Four of these carry the ring-shaped bumper of an indoor robot under the rim of its base plate, 80 pieces a year, and each also stops the ring at the end of its stroke against a push of 215 N. Along a radius from the robot's centre, with offsets to the side, it meets two M5 threads in the base plate at 228, ±28 mm; the M5 stud of a skid at 238, 0; an M4 screw tip that may stand proud at 221.8, 0; a 15 mm rubber mount with an M4 thread at 259, 28; and a 16 × 28 mm switch with two M3 screws at 254.4, −19.1 and 264.7, 3.1, which needs 1.5 mm of adjustment each way along the radius. The base plate ends at radius 250, and the ring's inner face lies at 281 and must travel 10 mm.

Mount and switch both stand outside the base plate's rim, so the bracket is a flat tongue that carries them out from below. I laser-cut it from 3 mm S235, tumble it and zinc plate it; it needs no bend and no thread.

Its outer edge is an arc of radius 271. Pushed along the bracket's radius, the ring at 281 so meets it after exactly 10 mm, on the arc and not on a corner, and the switch is not crushed. The 215 N then run in the plane of the sheet to two M5 screws, about 108 N each. The tongue is 84 mm wide, which leaves 14 mm beside those screws, and its corners are rounded by 6.

The switch sits in slots 3.4 mm wide that allow 1.5 mm each way, to set its trip point. A 5.5 mm hole clears the screw tip, so that the bracket lies flat. As everything bolts on from below, the ring comes off downward with all four brackets.

CAD program (FreeCAD, mm):

```python
"""Bumper bracket. Carries a mount and a switch under the base plate; the ring comes off downward with all four."""

import math

import FreeCAD as App
import Part
from FreeCAD import Vector

BUMPER_R = 283
BUMPER_STROKE = 10
BUMPER_WALL = 3
BAND_R = 245
BAND_T = 3
CLEAR = {2.5: 2.9, 3: 3.4, 4: 4.5, 5: 5.5, 6: 6.6, 8: 9}
BASE_Z = 40
BRIDGE_T = 3
SKID_R = 238
BUFFER_IN, BUFFER_W, BUFFER_BOLTS = 214, 84, (228, 28)
BUFFER_R = BUMPER_R + 1 - BUMPER_WALL - BUMPER_STROKE  # the ring meets these plates at the end of its stroke
BOBBIN_R = 259
BOBBIN_SIDE = 28
SWITCH_BOLTS = (10.3, 22.2)
SWITCH_AT = (259.5, -8)
SWITCH_SET = 1.5
BRACKET_BOLTS = (-20, -36)
BRACKET_R = BAND_R - BAND_T - 0.2


def corners(w, h, at=(0, 0)):
    return [(at[0] + a * w / 2, at[1] + b * h / 2) for a, b in ((-1, -1), (1, -1), (1, 1), (-1, 1))]


def prism(edges, start, end):
    """Extrudes the closed outline, drawn at z = 0, from start to end along Z."""
    face = Part.Face(Part.Wire([e.toShape() for e in edges]))
    return face.translated(Vector(0, 0, start)).extrude(Vector(0, 0, end - start))


def slot(a, b, d, start, end):
    """A slot along X between the centres a and b."""
    r = d / 2
    (x0, y), x1 = a, b[0]
    return prism([
        Part.LineSegment(Vector(x0, y - r, 0), Vector(x1, y - r, 0)),
        Part.Arc(Vector(x1, y - r, 0), Vector(x1 + r, y, 0), Vector(x1, y + r, 0)),
        Part.LineSegment(Vector(x1, y + r, 0), Vector(x0, y + r, 0)),
        Part.Arc(Vector(x0, y + r, 0), Vector(x0 - r, y, 0), Vector(x0, y - r, 0)),
    ], start, end)


def holes(points, d, start, end):
    return [Part.makeCylinder(d / 2, end - start, Vector(x, y, start)) for x, y in points]


top, bottom = BASE_Z, BASE_Z - BRIDGE_T
side = BUFFER_W / 2
outer = math.sqrt(BUFFER_R**2 - side**2)

plate = prism([
    Part.LineSegment(Vector(BUFFER_IN, -side, 0), Vector(outer, -side, 0)),
    Part.Arc(Vector(outer, -side, 0), Vector(BUFFER_R, 0, 0), Vector(outer, side, 0)),
    Part.LineSegment(Vector(outer, side, 0), Vector(BUFFER_IN, side, 0)),
    Part.LineSegment(Vector(BUFFER_IN, side, 0), Vector(BUFFER_IN, -side, 0)),
], bottom, top)
plate = plate.makeFillet(6, [e for e in plate.Edges if e.BoundBox.ZLength > BRIDGE_T / 2])

through = (bottom - 1, top + 1)
cuts = []
for x, y in corners(*SWITCH_BOLTS, SWITCH_AT)[::2]:
    cuts.append(slot((x - SWITCH_SET, y), (x + SWITCH_SET, y), CLEAR[3], *through))
cuts += holes([(BUFFER_BOLTS[0], s * BUFFER_BOLTS[1]) for s in (-1, 1)] + [(SKID_R, 0)], CLEAR[5], *through)
cuts += holes([(BOBBIN_R, BOBBIN_SIDE)], CLEAR[4], *through)
cuts += holes([(BRACKET_R + BRACKET_BOLTS[0], 0)], CLEAR[5], *through)  # clears the tip of the M4 screw in the base plate

result = plate.cut(cuts).removeSplitter()
Part.show(result)
```
